This is the frame of a hand-held motorcycle chain breaker. It carries the press force between a hollow screw and the far side of the chain. Datums are the screw axis and the rear face, where the screw's head stops; distances run forward from that face.

- Screw: M14 x 1.5, 39 mm long under its head.
- Chain: laid in from the side, 10 to 25 mm wide, plates 15 mm high. The pin leaves forwards; its ends are up to 6 mm across.
- Handle: a fork with cheeks 17 mm apart and 20 mm wide, on a 6 mm pin square to the screw, 30 mm forward and 19.5 mm off the axis. It folds back along the screw; its cheeks converge from 30.8 mm beyond the pin.
- A disc spring, 12.5 mm across, 0.8 mm high and worked at 0.5 mm, lies round the pin under one cheek and must stay put while the fork slides on.
- Load: 10 kN along the axis.
- Wet, oily use; 20,000 a year.

The chain comes in from the side, so the frame is a C, and 10 kN tries to open it. I cast it in 42CrMo4 by the lost-wax process and harden it. Milling would waste most of a block as thick as the 24 mm boss.

The boss is 16 mm long and the seat lies 44.5 mm forward of the rear face, so the gap runs from 5.5 to 28.5 mm. The back starts 10 mm off the axis, clear of a 15 mm plate. It is deepest near the middle, about 20 mm, and the pivot hole sits at half depth, where bending stress is lowest. The inner corners have radii of 2 and 2.5 mm because the stress peaks there.

The plate is 12.5 mm thick, and pads bring it to 16.8 mm under the cheeks. That leaves 0.2 mm, which with a nest 0.3 mm deep gives the spring its 0.5 mm. The exit hole is 6.4 mm, drilled in line with the thread.

The part in CadQuery (millimetres):

```python
"""Body: x runs rearward along the screw's axis from the anvil's outer face, so the rear face is at x = 60.

y runs from the screw's axis toward the back, z from the plate's middle plane.
"""

import cadquery as cq

BODY_L, BODY_T, EDGE_R, CORNER_R = 60, 12.5, 0.8, 1
THROAT, CROWN, SHOULDER, HEEL_R = 10, 30.5, 14, 21
THROAT_RADII = 2, 2.5  # at the anvil and at the boss, where the back is bent open
ANVIL_L, ANVIL_TIP, EXIT_D = 13.5, 8.5, 6.4
SEAT_D, SEAT_H = 11, 2
BOSS_X, BOSS_D, BLEND_R = 44, 24, 5
PIVOT, PIVOT_D = (30, 19.5), 6.2
PAD_D, PAD_R, PAD_GAP = 15, 0.5, 0.2  # a pad under each cheek of the fork
NEST_D, NEST = 12.8, 0.3  # in the upper pad: holds the disc spring while the fork slides on
MOUTH = 0.3  # chamfer at the mouths of holes
CLAMP_D = 14
FORK_GAP = 17
PAD_TOP = FORK_GAP / 2 - PAD_GAP

boss = (  # blended into the back
    cq.Workplane("YZ", origin=(BOSS_X, 0, 0))
    .circle(BOSS_D / 2)
    .extrude(BODY_L - BOSS_X)
    .moveTo((SHOULDER - CORNER_R) / 2, 0)
    .rect(SHOULDER - CORNER_R, BODY_T)
    .extrude(BODY_L - BOSS_X)
    .edges("|X")
    .edges("<Y")
    .fillet(BLEND_R)
    .faces("|X")
    .edges("not >Y")
    .fillet(EDGE_R)
)

frame = (
    cq.Workplane("XY", origin=(0, 0, -BODY_T))
    .moveTo(0, -BOSS_D)
    .lineTo(0, CROWN - HEEL_R)
    .tangentArcPoint((HEEL_R, CROWN), relative=False)
    .tangentArcPoint((BODY_L, SHOULDER), relative=False)
    .lineTo(BODY_L, 0)
    .lineTo(BOSS_X, 0)
    .lineTo(BOSS_X, THROAT)
    .lineTo(ANVIL_L, THROAT)
    .lineTo(ANVIL_L, -BOSS_D)
    .close()
    .extrude(2 * BODY_T)
)
for x, radius in zip((ANVIL_L, BOSS_X), THROAT_RADII):
    frame = frame.edges(cq.selectors.NearestToPointSelector((x, THROAT, 0))).fillet(radius)
frame = frame.edges(cq.selectors.NearestToPointSelector((BODY_L, SHOULDER, 0))).fillet(CORNER_R)

casting = (  # a round-nosed plate, cut to the C of the frame
    cq.Workplane("YZ")
    .center(BODY_L / 2 - ANVIL_TIP, 0)
    .slot2D(BODY_L, BODY_T)
    .extrude(BODY_L)
    .intersect(frame)
    .edges("not |Z")
    .filter(lambda e: e.geomType() != "LINE" or e.Center().y > 0.01)
    .fillet(EDGE_R)
    .union(boss)
)

# seat for the chain's outer plate
seat = (
    cq.Workplane("YZ", origin=(ANVIL_L - EDGE_R, 0, 0))
    .circle(SEAT_D / 2)
    .extrude(EDGE_R + SEAT_H)
)

# pads, rounded to lead the fork on
pads = (
    cq.Workplane("XY", origin=(*PIVOT, -FORK_GAP / 2))
    .circle(PAD_D / 2)
    .extrude(FORK_GAP - PAD_GAP)
)

casting = (
    casting.union(seat)
    .union(pads)
    .edges("%CIRCLE")
    .filter(lambda e: abs(e.radius() - PAD_D / 2) < 0.01)
    .fillet(PAD_R)
)

body = (
    casting.copyWorkplane(cq.Workplane("YZ", origin=(BODY_L, 0, 0)))
    .cskHole(CLAMP_D, CLAMP_D + 2 * MOUTH, 90, BODY_L - BOSS_X + CORNER_R)
    .copyWorkplane(cq.Workplane("YZ", origin=(ANVIL_L + SEAT_H, 0, 0)))
    .cskHole(EXIT_D, EXIT_D + 2 * MOUTH, 90, ANVIL_L + SEAT_H)
    .copyWorkplane(cq.Workplane("XY", origin=(*PIVOT, PAD_TOP)))
    .cboreHole(PIVOT_D, NEST_D, NEST)
)

result = body
```
